The front end of an outdoor robot's shell keeps rain off and holds lamps and sensors. Coordinates start on the floor under the robot's middle: x forward, y left, z up; mm, inner faces.

1. Side skins end at x 460, y ±308, from z 340 to 420; above, their ends slope in and back to x 448, y ±280, z 449, and below to x 443, y ±266, z 298. The nose is welded to them.
2. The deck ends at x 506, z 447 in front, between y ±222; from there its edge runs back at 45° to the side skins at x 448, y ±280. It is welded on.
3. Nothing may reach past x 545.
4. A lower cover, with its top edge at x 492, z 295, must come off freely.
5. Two ultrasonic sensors, thread M16, face forward at y ±120, z 378.
6. Two headlamps, 56 across, thread M16, face 45° outward at x 497, y ±271, z 380.
7. 200 wanted each year.

Two headlamps at 45° ask for flat corners, so the nose is faceted rather than rounded, and can be bent from one sheet. It is 1.9 mm 5052-H32, laser cut with its four 16.5 mm holes and folded eight times.

The front face lies at x 534 and is 468 mm wide. The corner faces run back at 45° to the side skins. Each is 105 mm wide and nearly 80 mm high, which leaves a margin round a 56 mm lamp.

Each of the three faces carries a bevel that leans in to the deck and a chin that leans in below. These give the thin sheet stiff edges and meet the slopes of the side skins. The chin ends about 2.5 mm from the lower cover, so that one can be taken off alone. The short seams between the bevels and between the chins stay open after bending, and so do the reliefs where the bends meet: four holes about 8 mm across. Left open, these would let rain in, so seams and holes are filled by TIG welding, the holes over a copper backing, and ground flush before painting. The model shows the bent sheet before this welding.

The model, in build123d:

```python
"""Nose."""

from math import acos, degrees, hypot, radians, tan
from build123d import *

CLEAR = {3: 3.4, 4: 4.5, 5: 5.5, 6: 6.6, 8: 9, 10: 11, 12: 12.5, 16: 16.5, 20: 20.5}
SKIN = 1.9
SEAM = 0.1  # each sheet edge stands back by this from a seam
SIDES = (-1, 1)  # right, left
DECK_Z = 466
DECK_SLOPE = 2.2
BEVEL = 28
SHELL_Y, CORNER_X, NOSE_X = 308, 460, 534
ARCH_Z = 340
CHIN = 42
HEADLAMP_Z, SONAR_Y, SONAR_Z = 392, 120, 378


def facing(origin, z, x=None):
    return Plane(origin, x_dir=x, z_dir=z).location


def up(z, turn=0):
    return Location((0, 0, z), (0, 0, turn))


def deck_z(x):
    return DECK_Z - x * tan(radians(DECK_SLOPE))


HEADLAMPS = [facing(((CORNER_X + NOSE_X) / 2, s * (SHELL_Y - (NOSE_X - CORNER_X) / 2), HEADLAMP_Z - 12), (1, s, 0)) * up(SKIN) for s in SIDES]
SONARS = [facing((NOSE_X + SKIN, s * SONAR_Y, SONAR_Z), (1, 0, 0)) for s in SIDES]


def folded(facets, thickness, side, radius=None):
    """Sheet metal from its flat facets. The first two corners of each later facet are its bend on an earlier one; the metal lies toward `side` of the first."""
    radius = radius or thickness
    facets = [[Vector(p) for p in facet] for facet in facets]
    whole = [Face(Wire.make_polygon(facet)) for facet in facets]
    normals = [whole[0].normal_at() * (1 if whole[0].normal_at().dot(Vector(side)) > 0 else -1)]
    faces, bends = [Face(f.outer_wire().offset_2d(-SEAM, Kind.INTERSECTION)) for f in whole], []
    for child, (a, b, *_) in list(enumerate(facets))[1:]:
        middle, along = (a + b) / 2, (b - a).normalized()
        parent = next(i for i in range(child) if whole[i].distance_to(middle) < 1e-4)
        into = {i: next(u for u in (whole[i].normal_at().cross(along) * s for s in SIDES) if whole[i].distance_to(middle + u * 0.5) < 1e-4) for i in (parent, child)}
        axis, angle = into[child].cross(into[parent]).normalized(), acos(-into[parent].dot(into[child]))
        normals.append(normals[parent].rotate(Axis((0, 0, 0), axis), degrees(angle)))
        centre = radius + thickness if into[child].dot(normals[parent]) > 0 else -radius
        back = abs(centre) * tan(angle / 2)
        for i, u in into.items():
            ends = [a - along * thickness, b + along * thickness]
            faces[i] -= Face(Wire.make_polygon([ends[0] - u, ends[1] - u, ends[1] + u * back, ends[0] + u * back]))
            for end, on in ((a, -along), (b, along)):
                shared = any((end - p).length < 1e-4 for k, facet in enumerate(facets) if k not in (0, child) for p in facet[:2])
                if shared or whole[i].distance_to(end + on * (back + 2 * thickness) + u * 0.05) < 1e-4:  # corner relief
                    faces[i] -= Face(Wire.make_circle(hypot(back, back) + 1.5 * thickness, Plane(end, z_dir=normals[i])))
        bends.append((parent, a, along, into, back, centre, axis, angle))
    with BuildPart() as sheet:
        for face, normal in zip(faces, normals):
            extrude(max(face.faces(), key=lambda f: f.area), thickness, normal)
        for parent, a, along, into, back, centre, axis, angle in bends:
            spans = [[(Vector(v) - a).dot(along) for v in faces[i].vertices() if abs((Vector(v) - a).dot(u) - back) < 1e-4] for i, u in into.items()]
            p, q = [a + into[parent] * back + along * s for s in (max(map(min, spans)), min(map(max, spans)))]
            wall = normals[parent] * thickness
            revolve(Face(Wire.make_polygon([p, q, q + wall, p + wall])), Axis(p + normals[parent] * centre, axis), degrees(angle))
    return sheet.part


def punch(places, d, depth=12):
    """Tools for holes through the sheet at these places."""
    return [place * Cylinder(d / 2, depth, mode=Mode.PRIVATE) for place in places]


def crease_z(x):
    return deck_z(x) - BEVEL


def rim_of_nose(s, inset, height):
    """The side corner and the front corner of the shell's plan, set in by `inset`; height gives z for an x."""
    mitre, front = inset * tan(radians(22.5)), SHELL_Y - NOSE_X + CORNER_X
    return [(x, s * y, height(x)) for x, y in ((CORNER_X - mitre, SHELL_Y - inset), (NOSE_X - inset, front - mitre))]


top, crease, arch, chin = [{s: rim_of_nose(s, inset, height) for s in SIDES}
                           for inset, height in ((BEVEL, deck_z), (0, crease_z), (0, lambda x: ARCH_Z), (CHIN, lambda x: ARCH_Z - CHIN))]
facets = [[a[-1][1], a[1][1], b[1][1], b[-1][1]] for a, b in ((crease, arch), (crease, top), (arch, chin))]
for s in SIDES:
    facets += [[crease[s][1], arch[s][1], arch[s][0], crease[s][0]], crease[s] + top[s][::-1], arch[s] + chin[s][::-1]]
with BuildPart() as nose:
    add(folded(facets, SKIN, (1, 0, 0)))  # open seams and corner reliefs are then filled by TIG welding and ground flush
    add(punch(HEADLAMPS + SONARS, CLEAR[16]), mode=Mode.SUBTRACT)

result = nose.part
```
